We need the rear housing of a 15.6 inch touch screen that hangs on a friction hinge. Datum: middle of the hinge's VESA pattern, on the housing's back; directions as seen from the front.

- Hinge: four M4 screws from behind, 100 x 100 mm. They carry the whole screen, about 4 kg, and a 30 N press up to 173 mm to either side and 104 mm above. Behind the housing the hinge takes up x = ±81, z = -106 to 58.
- Front frame: its rear face is 51 mm forward. It spans x = ±193, z = -137 to 125; stay inside it.
- Four M4 pillars inside, 340 x 220 mm, centred at z = 5.5, end against the back.
- Cable grommet for a 20 mm hole: x = -130, z = -8. Antenna with M12 neck: x = 0, z = 92.
- USB socket in the right wall: 11 x 34 mm, 21 mm forward of the back, centred at z = 4.

The electronics give off 25 W without a fan. Air slots: 4 mm wide at most. 200 a year.

Weight matters on a friction hinge, so the shell is 1.5 mm aluminium 5052. It weighs about 0.6 kg, where steel would be 1.8 kg. At 200 a year a folded tray beats any moulding tool: laser cut, four walls bent, screw holes drilled, powder coated.

The tray is 375 x 246 mm and 51 mm deep, which keeps it inside the frame all round. Its walls run on past the bends and close the corners to 0.4 mm, so they need no welding.

The hinge screws need more thread than 1.5 mm gives, so four 5.4 mm holes take press-in M4 nuts. A 30 N press at a top corner puts at most 30 x (173 + 104) / 200 = 42 N on a screw. The pillars' screws pass through 4.5 mm holes.

Heat leaves by convection: four fields of five slots, 50 x 3 mm, two low for cool air and two high for warm. They lie beside the hinge, which would otherwise cover the low ones.

The model, in CadQuery:

```python
"""Screen shell. A folded tray. Origin: middle of its back."""

import cadquery as cq

SHEET = 1.5
RELIEF = 2 * SHEET + 0.2  # a flange stops this short of a corner
CORNER_GAP = 0.4  # between the walls of a folded tray
CLEAR = {3: 3.4, 4: 4.5, 5: 5.5, 6: 6.6, 8: 9}  # ISO 273 medium
CLINCH_HOLE = {3: 4.2, 4: 5.4, 5: 6.4, 6: 8.7}
GROMMET_HOLE = 20
GROMMET_AT = (-130, 110)
SCREEN_T = 65
BEZEL_T = 14
SCREEN_DROP = 19
SHELL_W, SHELL_H, SHELL_Z = 375, 246, 137
PILLARS = (340, 220)
PILLAR_Z = 142.5
ANTENNA_NECK = (12, 9)
ANTENNA_Z = 92
SHELL_VENT, SHELL_VENT_PITCH, SHELL_VENT_ROWS, SHELL_VENT_FIELDS = (50, 3), 7, 5, (230, 150)
USB_Y = 44
USB_Z = 141
USB_CUTOUT = (11, 34)
VESA = 100


def grid(pitch, at=(0, 0)):
    """The four corners of a hole pattern."""
    return [(at[0] + i * pitch[0] / 2, at[1] + j * pitch[1] / 2) for i in (-1, 1) for j in (-1, 1)]


def channel(plane, width, height, t=SHEET):
    """A U section with its back on the x axis and its legs down."""
    x, r = width / 2, 2 * t
    return (
        cq.Workplane(plane)
        .moveTo(-x, -height)
        .lineTo(-x, -r)
        .tangentArcPoint((-x + r, 0), relative=False)
        .lineTo(x - r, 0)
        .tangentArcPoint((x, -r), relative=False)
        .lineTo(x, -height)
        .lineTo(x - t, -height)
        .lineTo(x - t, -r)
        .tangentArcPoint((x - r, -t), relative=False)
        .lineTo(-x + r, -t)
        .tangentArcPoint((-x + t, -r), relative=False)
        .lineTo(-x + t, -height)
        .close()
    )


depth = SCREEN_T - BEZEL_T
shell = channel("XY", SHELL_W, depth).extrude(SHELL_H / 2 - RELIEF, both=True)
shell = shell.union(channel("ZY", SHELL_H, depth).extrude(SHELL_W / 2 - RELIEF, both=True))

# The walls run on past the bends and close the corners.
walls = (
    cq.Workplane("XZ", origin=(0, -RELIEF, 0))
    .rarray(SHELL_W - SHEET, 1, 2, 1)
    .rect(SHEET, SHELL_H)
    .rarray(1, SHELL_H - SHEET, 1, 2)
    .rect(SHELL_W - 2 * (SHEET + CORNER_GAP), SHEET)
    .extrude(depth - RELIEF)
)
shell = shell.union(walls)

vents = [
    (x, z + (row - (SHELL_VENT_ROWS - 1) / 2) * SHELL_VENT_PITCH)
    for x, z in grid(SHELL_VENT_FIELDS)
    for row in range(SHELL_VENT_ROWS)
]
holes = (
    cq.Workplane("XZ")
    .pushPoints(grid((VESA, VESA)))
    .circle(CLINCH_HOLE[4] / 2)
    .pushPoints(grid(PILLARS, (0, PILLAR_Z - SHELL_Z)))
    .circle(CLEAR[4] / 2)
    .pushPoints([(GROMMET_AT[0], GROMMET_AT[1] + SCREEN_DROP - SHELL_Z)])
    .circle(GROMMET_HOLE / 2)
    .pushPoints([(0, ANTENNA_Z)])
    .circle(ANTENNA_NECK[0] / 2 + 0.15)
    .pushPoints(vents)
    .slot2D(*SHELL_VENT)
    .extrude(SHEET)
)
usb = (
    cq.Workplane("YZ", origin=(SHELL_W / 2, USB_Y - SCREEN_T, USB_Z - SHELL_Z))
    .rect(*USB_CUTOUT)
    .extrude(-SHEET)
)

result = shell.cut(holes).cut(usb)
```
